- One circuit board design serves two garments, an elbow sleeve and a wrist wrap. It carries an inertial chip and joins the harness to the garment's own leads.
- Datum: board centre, x along the arm, y across.
- Harness socket: centre (9, 0), body 9 × 14 mm, 2 × 6 pins at 2 mm, each 0.5 mm thick.
- Lamp: centre (−9.5, −3), to suit a hole in the cover; two leads 2.54 mm apart.
- Four garment leads go down through the cloth, centred at (−10.1, 4.3).
- The board lies in a resin bed on a round surface, of 28 mm radius at the wrist and about 37 mm at the elbow. It must also be sewn down.
- Sweat, rinsing, strokes of 10 g.
- Two to a set, 40 a year.

A flat board on a round wrist wants to be narrow. At 16 mm wide, the wrap falls away by only 1.2 mm at its edges, which the resin bed can fill. That width also takes the 14 mm socket. The length is 32 mm, with the socket at one end and the lamp and garment leads at the other.

The material is FR4, 1 mm thick, etched and drilled. The full bed supports it, so more thickness would only add height. The corners are rounded by 1 mm, so they do not cut the cover. The bed seals only the underside. Against sweat and rinsing, the top is varnished once everything is soldered, with the socket's contacts masked.

The pin, lead and lamp holes are all 0.8 mm. The four garment leads get a square of holes at 2.2 mm pitch. Four 1.2 mm holes at (±14, ±6) take the stitches, so the board stays on even if the resin lets go of the cloth.

The model, in build123d:

```python
"""Sensor board."""

from build123d import *

LAMINATE = 3  # the garment's neoprene, not the board; here it only sets the length of the hole cutters
BOARD_CORNER = 1
PITCH = 2.54


def grid(x, y, across, up, pitch=PITCH):
    return [(x + pitch * i, y + pitch * j) for j in range(up) for i in range(across)]


SENSOR_L, SENSOR_W, SENSOR_T, SENSOR_PITCH, SENSOR_HOLE = 32, 16, 1, 2.2, 0.8
SENSOR_STITCHES = grid(-14, -6, 1, 2, 12) + grid(14, -6, 1, 2, 12)
SENSOR_STITCH_HOLE = 1.2
SOCKET_X = 9
SOCKET_PITCH = 2
SENSOR_PADS = grid(SOCKET_X - SOCKET_PITCH / 2, -2.5 * SOCKET_PITCH, 2, 6, SOCKET_PITCH)
LOCAL_PADS = grid(-11.2, 3.2, 2, 2, SENSOR_PITCH)
LAMP_AT = (-9.5, -3)
LAMP_PADS = grid(LAMP_AT[0] - PITCH / 2, LAMP_AT[1], 2, 1)


def bore_places(places, hole):
    with Locations(*places):
        Cylinder(hole / 2, 4 * LAMINATE, mode=Mode.SUBTRACT)


with BuildPart() as board:
    with BuildSketch():
        RectangleRounded(SENSOR_L, SENSOR_W, BOARD_CORNER)
    extrude(amount=SENSOR_T)
    bore_places(SENSOR_PADS + LOCAL_PADS + LAMP_PADS, SENSOR_HOLE)
    bore_places(SENSOR_STITCHES, SENSOR_STITCH_HOLE)

result = board.part
```
